- The rigid leg and foot of a walking toy. A crank moves its lower part in a circle, and its top is guided by a fixed rod.
- Datum: the crank pin's centre, y to the back, z up. The floor is at z = -34.
- Crank pin: a bush, 4 mm outside, to be gripped.
- Rod: 2 mm, at y = 0, moving between z = 50.5 and 62.5 as the leg rocks 6 degrees.
- Arm pin: 2 mm, at z = 51, moving between y = 26.6 and 29. It swings the arm.
- Two crossbars, 2.5 mm thick, cross the foot at y = ±40. Each has a part from 0 to 5 mm above the floor and a tenon from 8 to 16. A screw in the tenon, its 4.2 mm head against the foot's inner face, locks it.
- Room: 4.9 mm between crank and arm, less 1.7 for the bush's flange; foot at most 120 mm long; a leaning head above z = 74.
- Load: 2.5 N, up to 28 mm to the side of the leg.
- 40,000 a year, indoors.

Everything this leg does happens in one plane, so it is one plate: 2.5 mm plywood, cut by laser, which leaves 0.7 mm of play in the 3.2 mm gap.

The guide slot is 2.3 mm wide, and its end centres lie at 46 and 67.5 mm. The rod keeps at least 4.5 mm from either end. The top stops at 73 mm, just under the head. A lobe at the back has a second slot for the arm pin, with end centres at 26 and 29.5 mm.

The foot is 100 mm long and 15 mm high, rising to 20 at the toes round the crossbars. Their lower slots open at the sole; the tenon mortises above are 0.1 mm short and grip. The bush presses into a 3.8 mm hole.

The upright is narrowest at its 11.5 mm waist. Sideways load gives at most 2.5 x 28 / (11.5 x 2.5² / 6) = 6 MPa there, which plywood bears easily.

The model, in OpenSCAD:

```openscad
// Leg, drawn flat: from the crank pin's centre, x runs to the back and y up; the plate's mid-plane is at z = 0.

$fn = 96;
eps = 0.01;

PLY = 2.5;
PRESS = 0.2;  // a mortise that holds by itself is this much shorter than its tenon: twice the laser's scatter
SNUG = 0.1;  // the same where a screw holds the joint
PLAY = 0.2;  // a mortise that only locates is this much over, and so is every mortise across the ply, which runs from 2.3 to 2.7
RUN = 0.3;  // a running hole is this much over its pin
ROD_D = 2;
BUSH_D = 4;
SOLE = -34;
SKID_L = 100;
SKID_H = 15;
TOE_H = 20;
LEG_TOP = 73;
LEG_TOP_R = 4.5;
LEG_W = 20;
WAIST_W = 11.5;
WAIST_FROM = 10.5;
WAIST_TO = 41;
WAIST_RAMP = 4;
GUIDE_FROM = 46;  // centres of the guide slot's ends
GUIDE_TO = 67.5;
LOBE_Z = 51;  // the lobe behind the arm that swings it
LOBE_R = 4.5;
LOBE_ROOT = 14;
LOBE_SLOT = 3.5;  // the arm pin's travel, with room at both ends
BAR_Y = 40;
BAR_IN_H = 5;
BAR_TENON = [8, 16];
ARM_LINK = 29;

function xy(c) = [c[0], c[1]];
function unit(v) = v / norm(v);

// The arc that rounds corner c between its neighbours a and b.
function rounded(a, c, b, radius) =
    let (
        u = unit(a - c),
        w = unit(b - c),
        h = acos(u * w) / 2,
        middle = c + unit(u + w) * radius / sin(h),
        start = c + u * radius / tan(h) - middle,
        turn = (cross(u, w) < 0 ? 1 : -1) * (180 - 2 * h),
        steps = ceil($fn * abs(turn) / 360)
    )
    [for (i = [0 : steps])
        let (t = turn * i / steps)
        middle + [start[0] * cos(t) - start[1] * sin(t), start[0] * sin(t) + start[1] * cos(t)]];

// A closed outline through [u, v], or [u, v, radius] where the corner is rounded.
module outline(corners) {
    n = len(corners);
    polygon([for (i = [0 : n - 1])
        let (c = corners[i])
        each len(c) == 3
            ? rounded(xy(corners[(i + n - 1) % n]), xy(c), xy(corners[(i + 1) % n]), c[2])
            : [c]]);
}

// The corners of a whole outline from those of its right half.
function mirrored(corners) = concat(
    corners,
    [for (i = [len(corners) - 1 : -1 : 0])
        let (c = corners[i])
        [for (j = [0 : len(c) - 1]) j == 0 ? -c[0] : c[j]]]
);

// A slot between the centres of its ends.
module slot(from, to, width) {
    hull()
        for (p = [from, to])
            translate(p) circle(d = width);
}

// It grips on the tenon's cut edges, and has play across the ply.
module tight_mortise(x, vs, grip = PRESS) {
    translate([x, (vs[0] + vs[1]) / 2])
        square([PLY + PLAY, vs[1] - vs[0] - grip], center = true);
}

end = SKID_L / 2;
half = LEG_W / 2;
waist = WAIST_W / 2;
deck = SOLE + SKID_H;
toe = SOLE + TOE_H;
lower_half = [
    [waist, WAIST_TO], [waist, WAIST_FROM], [half, WAIST_FROM - WAIST_RAMP], [half, deck], [BAR_Y - 6, deck, 2],
    [BAR_Y - 1.5, toe, 3], [BAR_Y + 4.5, toe, 3], [end, toe - 7, 6], [end, SOLE, 1.5]
];
lobe_low = LOBE_Z - LOBE_R;
lobe_high = LOBE_Z + LOBE_R;

module plate() {
    linear_extrude(PLY, center = true)
        difference() {
            union() {
                outline(concat(mirrored(lower_half), [
                    [-half, WAIST_TO + WAIST_RAMP], [-half, LEG_TOP, LEG_TOP_R], [half, LEG_TOP, LEG_TOP_R],
                    [half, lobe_high + 3], [LOBE_ROOT, lobe_high], [ARM_LINK, lobe_high],
                    [ARM_LINK, lobe_low], [LOBE_ROOT, lobe_low - 1]
                ]));
                translate([ARM_LINK, LOBE_Z]) circle(LOBE_R);
            }
            slot([ARM_LINK + 0.5 - LOBE_SLOT, LOBE_Z], [ARM_LINK + 0.5, LOBE_Z], ROD_D + RUN);
            slot([0, GUIDE_FROM], [0, GUIDE_TO], ROD_D + RUN);
            circle(d = BUSH_D - PRESS);
            for (x = [-BAR_Y, BAR_Y]) {
                translate([x - (PLY + PLAY) / 2, SOLE - eps])
                    square([PLY + PLAY, BAR_IN_H + eps]);
                tight_mortise(x, [for (h = BAR_TENON) SOLE + h], SNUG);
            }
        }
}

plate();
```
